- Sits on a machine guard and works a safety switch as the guard shuts. A plain strip must not be able to do the same.
- Slot: 13 x 2.5 mm, with a funnel at least 4 mm high at its mouth and 22.5 mm of free depth behind the switch's face. The key may arrive 0.5 mm out of line.
- Cam in the middle of the slot: 4.4 mm wide, 9 mm radius, its axis 12.3 to 12.7 mm deep and 6.6 mm from the key's mid-plane. The key drives it in a pocket 3.6 mm wide, whose floor is 5.1 mm from the axis. A cam tooth follows behind the driving edge.
- The contacts close with the driving edge about 15.5 mm deep (to be tested).
- Two locks, 2.3 to 6.3 mm either side of the middle, must be pushed from about 4 mm ahead of that edge.
- Pulling out: 18 N at the plunger x 3.5 / 4.1 mm of travel = 15 N, before friction.
- Guard: two M4 screws 13 mm apart; the fitter sets the depth.
- Food plants, frequent washing. 30,000 a year.

The key has to push two locks aside, turn a cam and drag it back, all through a slot 2.5 mm high. A flat blank of 2 mm stainless 316 does this. It withstands washing, and a progressive die makes it without a bend.

Two prongs run 4.5 mm ahead of the crossbar. They stand 5.2 mm apart, so they straddle the 4.4 mm cam and reach both locks. Outside, they taper from the 12.4 mm tongue to 8.2 mm, which steers a key that arrives off line.

The crossbar is 2.4 mm deep and fits the 3.6 mm pocket. At 15 N it sees 15 x 5.2 / 4 / (2 x 2.4² / 6) = 10 MPa. Behind it a window 11.5 mm long takes the cam's tooth. At full depth it reaches 8.4 mm or more before the axis, while the rim cuts the key's face only up to 7.0 mm.

The shoulders sit 17.8 mm behind the driving edge, so the contacts close about 2.3 mm before they touch. Slotted holes, 4.5 mm wide, give 2 mm of depth setting.

The model, in build123d:

```python
"""Key. The tongue on the guard: its prongs lift both locks, then its crossbar turns the cam"""

from build123d import *

SIDES = (-1, 1)
KEY_T, KEY_W, BAR_L, PRONG_L, PRONG_TIP = 2, 12.4, 2.4, 4.5, 4.1
WINDOW_L, WINDOW_W, TONGUE_L = 11.5, 5.2, 17.8
PAD_L, PAD_W, PAD_HOLE_D, PAD_HOLE_PITCH, PAD_SLOT = 13, 25, 4.5, 13, 2  # for two M4 screws in the guard


def span(x0, x1, width, radius=0, y=0, mode=Mode.ADD):
    """Sketches a rectangle from x0 to x1, centred on y."""
    with BuildSketch(mode=Mode.PRIVATE) as shape:
        with Locations(((x0 + x1) / 2, y)):
            RectangleRounded(x1 - x0, width, radius) if radius else Rectangle(x1 - x0, width)
    return add(shape.sketch, mode=mode)


def mirrored(half):
    """The corners of an outline that is symmetric about the x axis, anticlockwise."""
    return [(x, -y) for x, y in half] + half[::-1]


with BuildPart() as key:
    with BuildSketch() as plan:
        Polygon(*mirrored([(-TONGUE_L - PAD_L, PAD_W / 2), (-TONGUE_L, PAD_W / 2), (-TONGUE_L, KEY_W / 2),
                           (-1, KEY_W / 2), (PRONG_L, PRONG_TIP), (PRONG_L, WINDOW_W / 2), (0, WINDOW_W / 2)]), align=None)
        span(-BAR_L - WINDOW_L, -BAR_L, WINDOW_W, mode=Mode.SUBTRACT)
        corners = plan.vertices()
        fillet(corners.group_by(Axis.X)[0], 3)
        fillet(corners.filter_by(lambda v: v.X == PRONG_L or abs(v.X + TONGUE_L) < 0.01), 0.5)
        with Locations(*[(-TONGUE_L - PAD_L / 2, s * PAD_HOLE_PITCH / 2) for s in SIDES]):
            SlotCenterToCenter(PAD_SLOT, PAD_HOLE_D, mode=Mode.SUBTRACT)
    extrude(amount=KEY_T / 2, both=True)

result = key.part
```
